At the rear of a motor shaft, a central M5 screw at 1.5 Nm clamps an angle sensor's rotor toward the bearing. This piece fills the distance between them.

- Shaft stub: 16.97 mm across.
- Bearing inner ring: its flat face runs from 21.2 to 28.6 mm diameter.
- Sensor rotor: bore 17 mm, 32 mm across, front face 6 mm behind the bearing.
- It turns inside a wave spring of 38.7 mm bore and a fixed opening of 36 mm.
- It must touch nothing of the bearing but the inner ring, and run true at 2,000 rpm.
- Dry, warm space; 5,000 a year.

The neighbours set the bore at 17.03 mm and the length at 6 mm. What is left to choose is the outside.

It must exceed 21.2 mm to reach the bearing's flat face, and stay under 28.6 mm to keep off the bearing's shield. At 25 mm, less its 0.3 mm chamfers, it bears on a ring from 21.2 to 24.4 mm, about 115 mm². The screw pulls some 1,500 N, so the pressure is 13 MPa, which steel takes without setting. It also leaves 5.5 mm all round to the fixed opening.

Both faces must be parallel, or the sensor's rotor would tilt. Turning from free-cutting bar gives that cheaply, and the small chamfers keep burrs off the clamped faces.

The model, in build123d:

```python
"""Resolver spacer."""

from build123d import *

FRONT_L = 20
HOUSING_L = 215
HOUSING_AT = -FRONT_L
REAR_AT = HOUSING_AT - HOUSING_L
SMALL_EDGE = 0.3
REAR_BEARING, REAR_BEARING_AT = (20, 47, 14), -215  # 6204, which slides
STUB_D = 17
STUB_PLAY = 0.03
SPACER_D = 25
SPACER_L = REAR_BEARING_AT - REAR_BEARING[2] - REAR_AT


def ring_section(bore, outside, low, high, edge=0.0):
    with BuildSketch(Plane.XZ) as section:
        with Locations((bore / 2, low)):
            Rectangle((outside - bore) / 2, high - low, align=Align.MIN)
        if edge:
            chamfer(section.vertices(), edge)
    return section.sketch


with BuildPart() as spacer:
    revolve(ring_section(STUB_D + STUB_PLAY, SPACER_D, 0, SPACER_L, SMALL_EDGE), Axis.Z)

result = spacer.part
```
